- A black face panel for a toy robot's head, framing its lit goggles.
- Coordinates from the head's centre in mm: x left, y rear, z up.
- The head is a spheroid, radius 18.7 and half height 15.6. Its recess is 0.58 deep; in side view the rear edge runs through y,z (−15.65,15), (−12.75,11.7), (−10.55,8.5), (−8.45,5.1), (−6.95,0.9), (−8.45,−3.3), (−11.15,−6.7), (−14.45,−10.1), (−17.85,−13).
- A 2 mm hole runs through the head wall, parallel to y, at x,z (15,0.9). The space behind it is hidden.
- The lens fills a window, symmetrical about x 0, through x,z (1.5,3.7), (3.1,4.8), (6.1,5.3), (9.6,4.3), (11.6,0.9), (10.6,−2.2), (7.2,−3.5), (3.5,−3.6), (0,−3.6).
- The front is in full view and is touched by children; no blemish or sharp rim.
- 200,000 a year.

A panel in full view has no good place for a gate mark. I use the hole in the head: a 1.3 mm peg on the visor's back passes through it, and the mould fills from the peg's end. The mark ends up inside the head. The peg has 0.7 mm of play in the hole, so the recess alone locates the visor.

The piece is injection-moulded in black ABS and cemented in. It follows the head's curve, standing 0.4 mm proud and reaching 0.55 mm below the surface, so it is 0.95 mm thick. The last 0.03 mm of the recess is left for cement.

The edge stays 0.15 mm inside that of the recess. The exposed rim has a 0.35 mm radius, which is kind to fingers. The window follows the lens's outline with a small gap all round.

CAD program (CadQuery, mm):

```python
"""Visor."""

import cadquery as cq

DRAFT = 0.6
SEAM = 0.08  # play round a cemented piece
TRIM_ROUND = 0.35  # the visor's exposed rim
HEAD_R = 18.7
HEAD_H = 15.6
VISOR = ((-15.8, 15), (-12.9, 11.7), (-10.7, 8.5), (-8.6, 5.1), (-7.1, 0.9), (-8.6, -3.3), (-11.3, -6.7), (-14.6, -10.1),
         (-18, -13))  # its edge as seen from the side
VISOR_PROUD, VISOR_SUNK = 0.4, 0.58
VISOR_TIP_Y, VISOR_TIP_Z = max(VISOR)
VISOR_PEG_X = 15
VISOR_PEG_D = 1.3
GOGGLE = ((1.5, 3.7), (3.1, 4.8), (6.1, 5.3), (9.6, 4.3), (11.6, 0.9), (10.6, -2.2), (7.2, -3.5), (3.5, -3.6), (0, -3.6))  # from its flat bridge
EYE_Z = 0.7


def front(y):
    """The view from the front (x, z) at y; it extrudes forward."""
    return cq.Workplane("XZ", origin=(0, y, 0))


def skull(inset=0.0):
    """The head's spheroid, or the one that lies inset inside it."""
    r, h = HEAD_R - inset, HEAD_H - inset
    return (
        cq.Workplane("YZ")
        .moveTo(0, -h)
        .ellipseArc(r, h, -90, 0)
        .ellipseArc(r, h, 0, 90)
        .close()
        .revolve(360, (0, 0), (0, 1))
    )


def visor_prism():
    return (
        cq.Workplane("YZ")
        .spline(VISOR)
        .lineTo(-24, VISOR[-1][1])
        .lineTo(-24, VISOR[0][1])
        .close()
        .extrude(HEAD_R + 4, both=True)
    )


def goggle_prism(grow=0.0):
    half = [(x * (1 + grow / 11), z + (z - EYE_Z) * grow / 4) for x, z in GOGGLE]
    return (
        front(-10)
        .spline(half + [(-x, z) for x, z in half[-2::-1]])
        .close()
        .extrude(12)
    )


peg = (
    front(VISOR_TIP_Y)
    .moveTo(VISOR_PEG_X, VISOR_TIP_Z)
    .circle(VISOR_PEG_D / 2)
    .extrude(6, taper=-DRAFT)
    .intersect(skull())
)
visor = (
    skull(-VISOR_PROUD)
    .intersect(visor_prism())
    .cut(skull(VISOR_SUNK - 0.03))
)
visor = (
    visor.faces("%EXTRUSION")
    .edges()
    .sort(lambda e: e.Length())[-4:]
    .fillet(TRIM_ROUND)
    .cut(goggle_prism(SEAM))
    .union(peg)
)

result = visor
```
